Single-cylinder four-stroke for a generator: 70 mm bore, 58 mm stroke, rod 92 mm between centres, up to 3,600 rpm. The pin joins piston and connecting rod.

From the cylinder's middle plane:
- The rod's eye is 18.02 mm in diameter and reaches 10 mm to each side.
- The piston's two bosses are bored 18.00 mm and begin at 13.5 mm.
- A circlip on each side has its groove's inner face at 20.1 mm. The pin must be free to turn between the clips.

Rod and piston are die-cast aluminium without bushes, so the pin runs directly in them, on splashed oil.

I estimate the peak gas pressure at 39 bar, which gives 3.9 × 3,848 mm² = 15 kN. Every gram also counts, since the pin is thrown to and fro with the piston. We build 30,000 engines a year, with one pin in each.

The pin has to be hard outside, because it turns in bare aluminium, and tough inside, because 15 kN bends it at every firing. Case-hardening steel 16MnCr5 gives both.

It is 17.98 across, which leaves 0.02 in the piston and 0.04 in the rod. At 40 long it has 0.1 to each groove. Each boss holds it over 6.5, so the pressure there is 15,000 / (2 × 6.5 × 18) = 64 MPa.

A 12 bore runs right through. The bending moment is 7,500 × (16.75 − 5) = 88,000 N mm, and on a section of 457 mm³ that makes 193 MPa. The bore removes 36 g. At top dead centre the piston is accelerated at about 5,400 m/s², so this saves the rod some 190 N.

The pin is turned and drilled from bar, case-hardened 0.6 deep to 58 HRC, then ground centreless. The 3 wall keeps a soft core under that case. Chamfers of 0.4 help it into the bosses.

The model, in OpenSCAD:

```openscad
// Piston pin. One end stands on z = 0; the cylinder's middle plane is at z = 20.

$fn = 96;

PISTON_PIN = 18;
PISTON_PIN_L = 40;

pin_d = PISTON_PIN - 0.02;
bore_d = 12;
edge = 0.4;
eps = 0.01;

// Round bar along z with both end edges chamfered.
module chamfered_bar(d, length, c) {
    r = d / 2;
    rotate_extrude()
        polygon([
            [0, 0],
            [r - c, 0],
            [r, c],
            [r, length - c],
            [r - c, length],
            [0, length]
        ]);
}

difference() {
    chamfered_bar(pin_d, PISTON_PIN_L, edge);
    translate([0, 0, -eps])
        cylinder(d = bore_d, h = PISTON_PIN_L + 2 * eps);
}
```
